A bench chiller sends its coolant out and takes it back through two fittings on top of the cabinet. Design the fixed body that carries a swivelling hose nozzle above the deck and an internal hose below it. Heights are from the top of the sealing washer.

- Deck: 1 mm sheet on a 2 mm plate, hole 16.5 mm. The washer, 22 mm outside and 16 mm inside, is 1.2 mm thick when squeezed. A bought M16 × 1.5 lock nut, 5 mm high, goes on from below.
- Nozzle: stem 9.5 mm, 10 mm long under a flange 15 mm across and 2 mm thick. It turns in an O-ring of 2 mm cord.
- Collar: M18 × 1.5, 16.3 mm from rim to ceiling. It must leave the flange 0.3 mm of play.
- Internal hose: 13 mm bore, gripping over 20 mm.
- Load: 100 N sideways, 62 mm up.
- Water and glycol, -15 °C to room temperature, 0.2 bar.
- 2,000 a year.

The body has to seal twice, hold two threads and take a hose pull. At 2,000 a year I mould it in 30% glass-filled PP, which withstands glycol and needs no thread cutting.

The M16 root is the weakest section. With 14.2 mm outside and 9.6 mm bore its modulus is about 220 mm³, so 100 × 62/220 = 28 MPa, against about 80 MPa.

The collar stops on a 4 mm high hexagon, 22 mm across flats, which also takes a spanner while the lock nut is tightened. From there the neck rises 14 mm: 16.3 - 14 - 2 leaves the flange its 0.3 mm. The O-ring seat is 12.7 mm across, a gap of 1.6 mm and 20% squeeze.

The hose ridges are 14 mm across, so the lock nut, about 14.4 mm inside, passes over them. The bore only narrows towards the tail, so one core pin draws out upwards. The hexagon's end faces have 0.6° of draft from the parting line.

The model, in CadQuery:

```python
"""Port. Bulkhead body: M18 x 1.5 for the collar, O-ring seat, M16 x 1.5 for the lock nut, barb for 13 mm hose."""

import math

import cadquery as cq

PORT_AF = 22
PORT_HEX_H = 4
CAP_D = 24
NOZZLE_D = 9.5
PORT_THREAD = 16
CAP_THREAD = 18
PORT_THREAD_L, PORT_TAIL, PORT_TOP = 12, 36, 18
O_SEAT_D = 12.7
O_SEAT_H = 2.8
NOZZLE_PLAY = 0.3
BARB_D = 13
BARB_BORE = 9


def turned(profile):
    """A profile of (radius, height) revolved about the z axis."""
    return cq.Workplane("XZ").polyline(profile).close().revolve(360, (0, 0, 0), (0, 1, 0))


def hexagon(across_flats, height):
    return cq.Workplane("XY").polygon(6, across_flats / math.cos(math.pi / 6)).extrude(height)


def barb(tip, d=BARB_D, way=1):
    """Profile of two hose ridges, from the tip onward."""
    return [(d / 2 + r, tip + way * z) for r, z in ((-0.4, 0), (0.5, 5), (0, 5.5), (0.5, 10), (0, 10.5))]


def port_bore():
    seat, stem = PORT_TOP - O_SEAT_H, (NOZZLE_D + NOZZLE_PLAY) / 2
    return [(O_SEAT_D / 2, PORT_TOP), (O_SEAT_D / 2, seat), (stem + 0.05, seat), (stem - 0.06, PORT_HEX_H), (BARB_BORE / 2 - 0.1, -PORT_TAIL)]


tail, neck = PORT_THREAD / 2, CAP_THREAD / 2
drafted = (
    cq.Workplane("XZ")
    .center(0, PORT_HEX_H / 2)
    .rect(2 * CAP_D, PORT_HEX_H)
    .extrude(CAP_D, both=True, taper=0.6)  # draft from the parting line
)
body = turned([(0, -PORT_TAIL), *barb(-PORT_TAIL), (BARB_D / 2, -PORT_THREAD_L - 1.5), (tail, -PORT_THREAD_L), (tail, 0),
               (neck, 0), (neck, PORT_TOP - 0.8), (neck - 0.8, PORT_TOP), (0, PORT_TOP)])
port = (
    hexagon(PORT_AF, PORT_HEX_H)
    .intersect(cq.Workplane("XY").circle(CAP_D / 2).extrude(PORT_HEX_H))
    .intersect(drafted)
    .union(body)
    .cut(turned([(0, PORT_TOP), *port_bore(), (0, -PORT_TAIL)]))
)

result = port
```
